The lower rear corner of a lift's engine hood needs a cover that lets air in. Lengths are back from the slew axis, heights up from the engine tray, widths from the centre line.

1. Outline, shared with the covers round it: (860, −17), (1110, 263), (1300, 310), (1545, 320), (1630, 185), (1630, −17). Its second to fifth corners are rounded by 60, 300, 40 and 30. Leave half of a 3 mm joint.
2. Follow the hood's surface, about 560 out, and wrap round the rear corner.
3. A bumper below has its top at 40. Stay clear of it.
4. A flat steel grille sits sunk, its back 535 out, within (1215, 118), (1195, 236), (1478, 256), (1498, 118).
5. Two M6 posts end 532 out, at (1215, 220) and (1478, 134). Their screws hold the grille too.
6. Sun, rain and knocks; 40 a year.

Forty curved covers a year won't pay for an injection tool, and folded steel can't follow the rounded corner. I vacuum-form ASA, which stands up to sun, to a 3 mm wall over a one-sided tool, then rout the edge and the window and drill the holes.

The grille's seat is a hollow some 20 mm deep. Its walls flare by 40 degrees, so the sheet isn't drawn thin and comes off the tool. The rim is rounded by 12 mm outside.

The seat's floor is 3 mm thick and fills the step from 532 to 535. Each screw therefore clamps grille, cover and post in one stack, through 6.6 mm holes. The window leaves two corners of the floor standing for the screws. The lower edge is at 43, 3 mm above the bumper, which takes the knocks first.

The model, in CadQuery:

```python
"""Right skirt. x runs forward from the slew axis, y to the left from the centre line, z up; the engine tray's top is at z = 672."""

from math import atan2, cos, pi, radians, sin, tan
import cadquery as cq

CLEAR = {3: 3.4, 5: 5.5, 6: 6.6, 8: 9, 10: 11, 12: 13.5, 16: 17.5}  # ISO 273 medium
HOOD_PLAN = [(320, 100), (-390, 525, 700), (-930, 568, 3000), (-1525, 562, 150), (-1660, 415, 200), (-1672, 100)]
HOOD_SEAM_Y, HOOD_BOTTOM, HOOD_LEAN, HOOD_TOP = 305, 675, 42, 1400
SKIRT_CREASE, RIM_R, FLOOR_R = 755, 12, 6
SKIRT_BOTTOM = 715
SKIRT_LINE = [(-860, 655), (-1110, 935, 60), (-1300, 982, 300), (-1545, 992, 40), (-1630, 857, 30), (-1630, 655)]
LOWER_VENT = [(-1215, 790, 12), (-1195, 908, 12), (-1478, 928, 12), (-1498, 790, 12)]
LOWER_VENT_Y = 535
LOWER_VENT_SCREWS = [(-1215, 892), (-1478, 806)]
COVER_T = 3  # walls after forming
FAR = 5000


def outline(workplane, nodes):
    """A closed wire through corners (x, y) and rounded corners (x, y, radius)."""
    points = [cq.Vector(*n[:2]) for n in nodes]
    for k, (p, n) in enumerate(zip(points, nodes)):
        before = (points[k - 1] - p).normalized()
        after = (points[(k + 1) % len(points)] - p).normalized()
        half = before.getAngle(after) / 2
        r = n[2] if n[2:] else 0
        setback = r / tan(half)
        start, end = p + before * setback, p + after * setback
        workplane = workplane.lineTo(start.x, start.y) if k else workplane.moveTo(start.x, start.y)
        if r:
            middle = p + (before + after).normalized() * (r / sin(half) - r)
            workplane = workplane.threePointArc(middle, end)
    return workplane.close()


def inset(nodes, d):
    """Corners that run anticlockwise round a convex shape, moved in by d."""
    out = []
    for k, (x, y, *r) in enumerate(nodes):
        x0, y0 = nodes[k - 1][:2]
        x1, y1 = nodes[(k + 1) % len(nodes)][:2]
        a, b = atan2(y - y0, x - x0), atan2(y1 - y, x1 - x)
        bend = (b - a + pi) % (2 * pi) - pi
        reach, way = d / cos(bend / 2), a + bend / 2 + pi / 2
        out.append((x + reach * cos(way), y + reach * sin(way), r[0] - d if r else 0))
    return out


def hood_skin(depth):
    """The side of the hood as a solid, depth inside its outer face."""
    low = HOOD_BOTTOM - 40
    levels = inset([(500, low), (500, HOOD_TOP), (HOOD_LEAN, HOOD_TOP), (0, SKIRT_CREASE), (0, low)], depth)[2:]
    wires = [outline(cq.Workplane("XY", origin=(0, 0, z)), inset(HOOD_PLAN, d)).val() for d, z, _ in levels]
    return cq.Workplane(obj=cq.Solid.makeLoft(wires, True))


def side_recess(nodes, y, depth, flare=40, deep=75):
    """A formed hollow whose floor lies at y, grown by depth."""
    grow = depth * tan(radians(90 - flare) / 2)
    wires = [
        outline(cq.Workplane("XZ", origin=(0, y - depth + h, 0)), inset(nodes, -grow - h * tan(radians(flare)))).val()
        for h in (0, deep)
    ]
    return cq.Workplane(obj=cq.Solid.makeLoft(wires, True))


def side_form(depth):
    form = hood_skin(depth).cut(side_recess(LOWER_VENT, LOWER_VENT_Y, depth))
    # the rim lies wholly above the crease and clear of the floor
    rim = cq.selectors.BoxSelector(
        (-1600, LOWER_VENT_Y - depth + 1, SKIRT_CREASE + 3), (-1100, 700, 1000), boundingbox=True
    )
    form = form.edges(rim).fillet(RIM_R - depth)
    return form.faces("|Y").faces(">Y").edges().fillet(FLOOR_R + depth)


def vent_window(nodes, screws):
    """The corners of the opening behind a grille, with a corner left for each screw."""
    corners = [cq.Vector(*n[:2]) for n in inset([n[:2] for n in nodes], 12)]
    out = []
    for k, c in enumerate(corners):
        if min((cq.Vector(*nodes[k][:2]) - cq.Vector(*s)).Length for s in screws) < 40:
            for m in (corners[k - 1], corners[(k + 1) % 4]):
                p = c + (m - c).normalized() * 42
                out.append((p.x, p.y, 11))
        else:
            out.append((c.x, c.y, 11))
    return out


bounds = cq.Workplane("XY", origin=(-1700, HOOD_SEAM_Y, SKIRT_BOTTOM)).box(1700, 1000, 1000, centered=False)
patch = outline(cq.Workplane("XZ"), inset(SKIRT_LINE, 1.5)).extrude(-FAR)
window = outline(cq.Workplane("XZ"), vent_window(LOWER_VENT, LOWER_VENT_SCREWS)).extrude(-FAR)
screw_holes = cq.Workplane("XZ").pushPoints(LOWER_VENT_SCREWS).circle(CLEAR[6] / 2).extrude(-FAR)

cover = (
    side_form(0)
    .cut(side_form(COVER_T))
    .intersect(bounds)
    .intersect(patch)
    .cut(window)
    .cut(screw_holes)
)

result = cover.mirror("XZ")
```
